- A gas spring that helps to lift a hood pushes on a pin in a 2 mm steel sheet. The sheet needs backing there.
- The sheet is a curved band between radii 733 and 823 mm about one centre. The pin sits at radius 772.
- Pin: a shoulder screw whose M6 thread, 11 mm long, passes the sheet from the front. The spring's eye is 15 mm in front of the sheet.
- Spring: rated 280 N, taken as 400 N when compressed, pushing along the band.
- The back of the sheet is free and can be welded before painting.
- Used on the left and right sides of the machine, 24 a year in all.

Two millimetres of sheet would hold the M6 screw by two turns of thread, and the spring's offset would dent it: 400 N x 15 mm = 6 N m.

I weld a 6 mm plate of S235 behind the sheet and put the thread in that. Nine millimetres of the screw come through, so all six millimetres of thread are used. The plate is a trapezium that follows the curved band, 104 mm wide at the inner edge, 84 mm at the outer and 66 mm high. It stays inside the band all round, which leaves room for the weld. The spring pushes along the band, so over the 84 mm side the 6 N m becomes a pair of forces of about 70 N at the plate's ends.

It is laser cut with 5 mm corners, then tapped. Being flat, with the thread right through, the same piece serves both sides.

The part in build123d (millimetres):

```python
"""Cheek doubler. Spreads the gas spring's thrust over the cheek plate, which is the curved sheet

x runs to the machine's rear and z up. The band's centre lies at x = 825, z = 955; y = 0 is the middle of the doubler's thickness.
"""

import math
from build123d import *

UP = (0, 0, 1)
DOWN = (0, 0, -1)
REAR = (1, 0, 0)
LEFT = (0, 1, 0)


def pm(half, middle=0):
    return (middle - half, middle + half)


TOP_Z = 1780
ARC_R = 825
ARC_Z = TOP_Z - ARC_R
DOUBLER_T = 6
STRUT_FOOT = (772, 38)
CUT = Mode.SUBTRACT


def span(size):
    return tuple(sorted(size)) if isinstance(size, tuple) else pm(size / 2)


def sketch_plane(along, at):
    return {"x": (Plane.YZ.offset(at), REAR), "y": (Plane.XZ.offset(-at), LEFT), "z": (Plane.XY.offset(at), UP)}[along]


def draw(sketch, corners):
    """Sketches an outline; a corner's third number is its radius."""
    Polygon(*[c[:2] for c in corners], align=None)
    for c in corners:
        if len(c) > 2 and c[2] > 0:
            fillet(sketch.vertices().sort_by_distance((c[0], c[1], 0))[0], c[2])


def prism(corners, size, along="z", mode=Mode.ADD):
    """Extrudes an outline."""
    start, end = span(size)
    plane, way = sketch_plane(along, start)
    with BuildSketch(plane) as outline:
        draw(outline, corners)
    extrude(outline.sketch, end - start, dir=way, mode=mode)


def bosses(d, points, length, way=UP, mode=Mode.ADD):
    with Locations(*[Plane(p, z_dir=way).location for p in points]):
        Cylinder(d / 2, length, align=(Align.CENTER, Align.CENTER, Align.MIN), mode=mode)


def holes(d, points, depth, way=DOWN):
    bosses(d, points, depth, way, CUT)


def on_arc(radius, angle):
    """x and z of a point on the front arc; the angle rises from the front."""
    return ARC_R - radius * math.cos(math.radians(angle)), ARC_Z + radius * math.sin(math.radians(angle))


radius, angle = STRUT_FOOT
x, z = on_arc(radius, angle)
with BuildPart() as part:
    prism([(*on_arc(r, angle + a), 5) for r, a in ((radius - 30, -4), (radius + 35, -3), (radius + 35, 3), (radius - 30, 4))], DOUBLER_T, "y")
    holes(6, [(x, -DOUBLER_T / 2, z)], DOUBLER_T, LEFT)

result = part.part
```
